- Keeps the window seat of a vacuum glove box flat. One stands behind the seat above the opening, one below; a single pattern should serve both.
- Datum: the middle of the opening, in the plane of the seat's back face. The seat is 12 mm 304 plate, 1108 mm wide, ending 267 below the middle, with an opening 405 high. Rails sit on lines 220 above and below the middle.
- The pane bears on the seat between 218 and 231 from the middle. Vacuum loads it with 43 kN, mostly on the long edges.
- A strut 20 wide and 30 deep, 200 to one side, ends on both rails and brings up to 10.5 kN to each.
- An airlock door's bar swings past at 444 to 475 to the right. At the lower rail it comes within 21 mm of the seat.
- Gloves rub on it; ethanol wipes.
- 300 a year, two per box.

The seat's strip below the opening is only about 65 x 12 mm, with a second moment of 9,300 mm⁴. A 12 mm rail, 50 deep, welded behind it raises that to about 460,000, some 50 times. The rail stands under the band where the pane bears, so the load goes almost straight into it.

The full 50 mm would hit the swinging bar, which leaves 21 mm at the lower rail. The last 100 mm of each end is therefore only 12 mm high, which lets the bar pass with about 9 mm to spare. A 100 mm taper leads up to full depth, which runs over the middle 660 mm, where bending is greatest and the strut lands.

Both ends are alike, so one pattern fits above and below. The rail is 1060 mm long, laser-cut from 304 and left bare. Its free corners are rounded to 8 mm and its edges brushed, because gloves rub on them.

The part in OpenSCAD (millimetres):

```openscad
// Window rail. The edge welded to the seat lies on y = 0, its middle on x = 0; y runs back from the seat, z up through the thickness.
// z = 0 lies 214 above the middle of the opening for the upper rail, 226 below it for the lower.

$fn = 96;

RAIL_L = 1060;
RAIL_T = 12;
RAIL_D = 50;
RAIL_END = [100, 12];  // the low end lets the airlock door's bar swing past
RAIL_TAPER = 100;

eps = 0.01;

// Rounds the inner corners, then the outer ones.
module fillet(r) {
    offset(r = r) offset(delta = -r)
        offset(r = -r) offset(delta = r)
            children();
}

// A plate on edge; the points give half of its free edge, from the end to the middle.
module stiffener(thickness, edge, r = 8) {
    x = edge[0][0];
    skirt = 2 * r;  // carries the lower corners below y = 0, so that they stay sharp

    linear_extrude(thickness)
        difference() {
            fillet(r)
                for (side = [0, 1])
                    mirror([side, 0])
                        polygon(concat([[0, -skirt], [x, -skirt]], edge));
            translate([-x - eps, -skirt - eps])
                square([2 * (x + eps), skirt + eps]);
        }
}

x = RAIL_L / 2;
run = RAIL_END[0];
low = RAIL_END[1];

stiffener(RAIL_T, [[x, low], [x - run, low], [x - run - RAIL_TAPER, RAIL_D], [0, RAIL_D]]);
```
